One of two side frames of a model aircraft's retract; 1,000 a year, and light. Measure x outward from the face toward its partner, y into the wing from the mounting plate's outer face, z from the outboard end.
- Rail: begins at x 3.5. M3 countersunk screws at x 11.5, z 4.5 and 30.5, heads outside.
- Spacers: ends 4.88 mm, M3 countersunk screws, at (y, z) (6.3, 3.3), (23.7, 3.3), (23.7, 31.7); another version uses (6.3, 31.7).
- Pivot bush: 8.03 mm, 3.4 long, at (9.5, 17.5), standing 1.2 out of the inner face; 940 N.
- Slider: 4.95 mm, reaching x 2.95. Path: straight from (18.50, 6.78) to (17.86, 7.54), R4 about (20.92, 10.11), R18 about (0.20, 17.5), then mirrored about z 17.5. 410 N sideways at either end.
- Motor's tail pin: 2.96 mm at (20, 76); 325 N along z.
- Depth: 30 mm.

The frame guides the slider, holds the pivot and carries the motor's thrust, so plate and flange are one L milled from 7075 flat bar. That keeps every hole true to the slot, and 1,000 a year doesn't repay a mould.

The side wall is 3 mm, which leaves 0.5 mm to the rail, so the spacer screws are countersunk flush. The slot is 5 mm wide for the 4.95 mm slider. With its edges broken it keeps 2.5 mm of contact: 410 / (4.95 × 2.5) = 33 MPa.

The bush sits in a blind seat 2.2 mm deep, with 0.8 mm of floor behind it. Spacer seats 4.9 mm across and 1 mm deep locate the two frames to each other.

Beyond the flange only the tail pin's 325 N remains, so the side narrows to an arm, 14.8 mm deep at the root and 10 mm at the tip. Two windows leave rims about 3 mm wide. Near the tip the front rim takes two thirds of the load: 217 / (3 × 3) = 24 MPa.

CAD program (build123d, mm):

```python
"""Right frame."""

from math import asin, cos, degrees, radians, sin
from build123d import *

FRAME_GAP = 16
WALL = 3
FRAME_LENGTH = 79.5
FRAME_HEIGHT = 27
PLATE_WIDTH = 48
PLATE_LENGTH = 35
PLATE_CORNER = 4.5
FLANGE = 3
FLANGE_WIDTH = (PLATE_WIDTH - FRAME_GAP) / 2
MOUNT_ACROSS, MOUNT_ALONG = 39, 26
MOUNT_HOLE = 3.2  # M3 or 3 mm wood screws into the airframe's rails
SINK_D = 6  # 90 degree countersink for DIN 7991 M3
SCREW_HOLE = 3.2
ARM_ROOT_Y, ARM_TIP_Y = 12.2, 17
ARM_ROOT_R, ARM_TIP_R = 3.2, 2.5
HEEL_R = 1
WINDOW_RIM = 3
WINDOW_R = 2.2
WINDOWS = [(35.4, 49.6), (52.9, 67.2)]
EDGE = 0.25
EDGE_RUN_OUT = 7  # the outer chamfer stops this far from the mounting face
PILOT_SEAT_D, PILOT_DEPTH = 4.9, 1  # the spacers' ends stand in seats and locate the frames to each other
SPACER_INSET = 3.3
FRONT_SPACER_Y = 6.3
REAR_SPACER_Y = FRAME_HEIGHT - SPACER_INSET
SPACERS = [(FRONT_SPACER_Y, SPACER_INSET), (REAR_SPACER_Y, SPACER_INSET), (REAR_SPACER_Y, PLATE_LENGTH - SPACER_INSET)]
SPARE_HOLE = (FRONT_SPACER_Y, PLATE_LENGTH - SPACER_INSET)  # takes the front spacer in the outward version
SWING = 100
PIVOT = (9.5, PLATE_LENGTH / 2)
BUSH_SEAT_D, BUSH_SEAT_DEPTH = 8, 2.2  # H7
SLOT_WIDTH = 5
ARC_R = 18  # flatter than a circle about the pivot, so the spindle's leverage is nearly even over the swing
BLEND_R = 4  # from the arc into each run-out
RUN_OUT_R, LOCK_R = 13, 14  # start and end of the run-out, from the pivot
TAIL = (20, 76)
TAIL_HOLE = 3
SMALL_EDGE = 0.2


def polar(r, angle, about=(0, 0)):
    return about[0] + r * cos(radians(angle)), about[1] + r * sin(radians(angle))


BLEND_CENTRE = polar(BLEND_R, 90 - SWING / 2, polar(RUN_OUT_R, -SWING / 2, PIVOT))
ARC_ANGLE = degrees(asin((PIVOT[1] - BLEND_CENTRE[1]) / (ARC_R + BLEND_R)))
ARC_CENTRE = polar(ARC_R + BLEND_R, 180 - ARC_ANGLE, BLEND_CENTRE)
SLIDER_UP = polar(LOCK_R, -SWING / 2, PIVOT)
SLIDER_DOWN = polar(LOCK_R, SWING / 2, PIVOT)
ON_BASE = (Align.CENTER, Align.CENTER, Align.MIN)
HANGING = (Align.CENTER, Align.CENTER, Align.MAX)


def near(sketch, *points):
    """The corners of a sketch that lie next to these points."""
    return [sketch.vertices().sort_by_distance((*p, 0))[0] for p in points]


def shallow_seat(d, depth, edge):
    """A flat-bottomed seat with a lead-in, cut into the part at the current places."""
    Cylinder(d / 2, depth, align=HANGING, mode=Mode.SUBTRACT)
    Cone(d / 2, d / 2 + edge, edge, align=HANGING, mode=Mode.SUBTRACT)


def arm_edge(z):
    return ARM_ROOT_Y + (ARM_TIP_Y - ARM_ROOT_Y) * (z - PLATE_LENGTH) / (FRAME_LENGTH - PLATE_LENGTH)


def frame_outline():
    """The side plate in (y, z)."""
    heel, root = (FRAME_HEIGHT, 0), (ARM_ROOT_Y, PLATE_LENGTH)
    tips = [(FRAME_HEIGHT, FRAME_LENGTH), (ARM_TIP_Y, FRAME_LENGTH)]
    with BuildSketch() as outline:
        Polygon((0, 0), heel, *tips, root, (0, PLATE_LENGTH), align=None)
        fillet(near(outline, *tips), ARM_TIP_R)
        fillet(near(outline, root), ARM_ROOT_R)
        fillet(near(outline, heel), HEEL_R)
    return outline.sketch


def frame_windows():
    back = FRAME_HEIGHT - WINDOW_RIM
    with BuildSketch() as windows:
        for low, high in WINDOWS:
            Polygon((arm_edge(low) + WINDOW_RIM, low), (back, low), (back, high), (arm_edge(high) + WINDOW_RIM, high), align=None)
        fillet(windows.vertices(), WINDOW_R)
    return windows.sketch


def guide_slot():
    """Run-out, blend, arc, blend, run-out."""
    low, high = (polar(ARC_R, side * ARC_ANGLE, ARC_CENTRE) for side in (-1, 1))
    low_lock, high_lock = (polar(RUN_OUT_R, side * SWING / 2, PIVOT) for side in (-1, 1))
    with BuildSketch() as slot:
        with BuildLine() as centre:
            Line(SLIDER_UP, low_lock)
            RadiusArc(low_lock, low, BLEND_R)
            ThreePointArc(low, polar(ARC_R, 0, ARC_CENTRE), high)
            RadiusArc(high, high_lock, BLEND_R)
            Line(high_lock, SLIDER_DOWN)
        SlotArc(centre.wire(), SLOT_WIDTH)
    return slot.sketch


def flange_outline():
    """The flange in (x, z), from the frame's inner face."""
    with BuildSketch() as outline:
        Rectangle(FLANGE_WIDTH, PLATE_LENGTH, align=Align.MIN)
        fillet(outline.vertices().group_by(Axis.X)[-1], PLATE_CORNER)
    return outline.sketch


MOUNT_HOLES = [((MOUNT_ACROSS - FRAME_GAP) / 2, (PLATE_LENGTH + side * MOUNT_ALONG) / 2) for side in (-1, 1)]

with BuildPart() as frame:
    with BuildSketch(Plane.YZ):
        add(frame_outline())
        add(frame_windows(), mode=Mode.SUBTRACT)
        add(guide_slot(), mode=Mode.SUBTRACT)
    extrude(amount=WALL)
    chamfer(frame.faces().sort_by(Axis.X)[-1].edges(), EDGE)
    Box(WALL, EDGE_RUN_OUT, PLATE_LENGTH, align=Align.MIN)
    with BuildSketch(Plane.XZ):
        add(flange_outline())
    extrude(amount=-FLANGE)
    inner, mounting = frame.faces().sort_by(Axis.X)[0], frame.faces().sort_by(Axis.Y)[0]
    chamfer(set(inner.edges()) | set(mounting.edges()), EDGE)
    with Locations(Plane.XZ), Locations(*MOUNT_HOLES):
        CounterSinkHole(MOUNT_HOLE / 2, SINK_D / 2, FLANGE, 90)
    with BuildSketch(Plane.YZ):
        with Locations(*SPACERS, SPARE_HOLE):
            Circle(SCREW_HOLE / 2)
        with Locations(TAIL):
            Circle(TAIL_HOLE / 2)
    extrude(amount=WALL, mode=Mode.SUBTRACT)
    with Locations(Plane.YZ.offset(WALL)), Locations(*SPACERS, SPARE_HOLE):
        Cone(SCREW_HOLE / 2, SINK_D / 2, (SINK_D - SCREW_HOLE) / 2, align=HANGING, mode=Mode.SUBTRACT)
    with Locations(*[Location((0, *at), (0, -90, 0)) for at in (*SPACERS, SPARE_HOLE)]):
        shallow_seat(PILOT_SEAT_D, PILOT_DEPTH, SMALL_EDGE)
    with Locations(Location((0, *PIVOT), (0, -90, 0))):
        shallow_seat(BUSH_SEAT_D, BUSH_SEAT_DEPTH, SMALL_EDGE)
    with Locations(Plane.YZ.offset(WALL)), Locations(TAIL):
        Cone(TAIL_HOLE / 2, TAIL_HOLE / 2 + SMALL_EDGE, SMALL_EDGE, align=HANGING, mode=Mode.SUBTRACT)
    with Locations(Plane.YZ), Locations(TAIL):
        Cone(TAIL_HOLE / 2 + SMALL_EDGE, TAIL_HOLE / 2, SMALL_EDGE, align=ON_BASE, mode=Mode.SUBTRACT)

result = frame.part
```
